Along each side of a resistor's flat metal case, the winding's edge comes within 1.7 mm of the earthed wall. Insulate that side.

Measured from the side wall: flat insulating sheets 0.5 thick lie on floor and roof and begin 0.75 mm in. The height between them is 10 mm. The element is centred by end pieces 8.5 mm high with round ends, which come to 0.75 mm from the wall. The winding's edge is 2.6 mm high.

The insulation must stand 3,000 V AC without a short path through the joints: overlap the flat sheets by at least 8 mm. The length between end plates is 204 mm. Sand packed inside pushes outwards, and the case reaches about 250 °C. 40,000 a year.

A flat strip on the wall would leave open joints at floor and roof, so the liner wraps round the edge as a half-round trough. Flexible, glass-backed mica of 0.5 mm can be blanked flat and rolled hot to that shape.

The outside is 10 mm high, to fit between the flat sheets. The roll is R4.5 inside, which strains the mica by 0.25 / 4.75 = 5%; a tight square corner would crack it. The round ends of the centring pieces fit inside with 0.25 mm of play.

The legs reach 9 mm from the wall, the last 4 mm of them straight, and lap the flat sheets by 8.25 mm. They spring against the sheets, and the sand then presses them down. The length is 204 mm.

The part in FreeCAD (millimetres):

```python
"""Edge liner. A half-round trough of flexible mica: its back touches x = 0, its legs point to +x and spring against the broad liners."""

import FreeCAD as App
import Part
from FreeCAD import Vector

LENGTH = 216
HEIGHT = 15
WALL = 2  # faces and flanges
CAVITY_H = HEIGHT - 2 * WALL
SEAL_T = 5  # depth of each seal
MICA_T = 0.5
PLATE_T = 1
LINER_LAP = 9  # reach of the edge liners, whose legs lap over the broad liners
BOX_L = LENGTH - 2 * (SEAL_T + PLATE_T)
BOX_H = CAVITY_H - 2 * MICA_T

r_out = BOX_H / 2
r_in = r_out - MICA_T
y0 = -BOX_L / 2

outer_top = Vector(r_out, y0, r_out)
outer_back = Vector(0, y0, 0)
outer_bottom = Vector(r_out, y0, -r_out)
inner_top = Vector(r_out, y0, r_in)
inner_back = Vector(MICA_T, y0, 0)
inner_bottom = Vector(r_out, y0, -r_in)
top_tip_out = Vector(LINER_LAP, y0, r_out)
top_tip_in = Vector(LINER_LAP, y0, r_in)
bottom_tip_out = Vector(LINER_LAP, y0, -r_out)
bottom_tip_in = Vector(LINER_LAP, y0, -r_in)

profile = Part.Wire([
    Part.LineSegment(top_tip_out, outer_top).toShape(),
    Part.Arc(outer_top, outer_back, outer_bottom).toShape(),
    Part.LineSegment(outer_bottom, bottom_tip_out).toShape(),
    Part.LineSegment(bottom_tip_out, bottom_tip_in).toShape(),
    Part.LineSegment(bottom_tip_in, inner_bottom).toShape(),
    Part.Arc(inner_bottom, inner_back, inner_top).toShape(),
    Part.LineSegment(inner_top, top_tip_in).toShape(),
    Part.LineSegment(top_tip_in, top_tip_out).toShape(),
])
liner = Part.Face(profile).extrude(Vector(0, BOX_L, 0))

result = liner
Part.show(result)
```
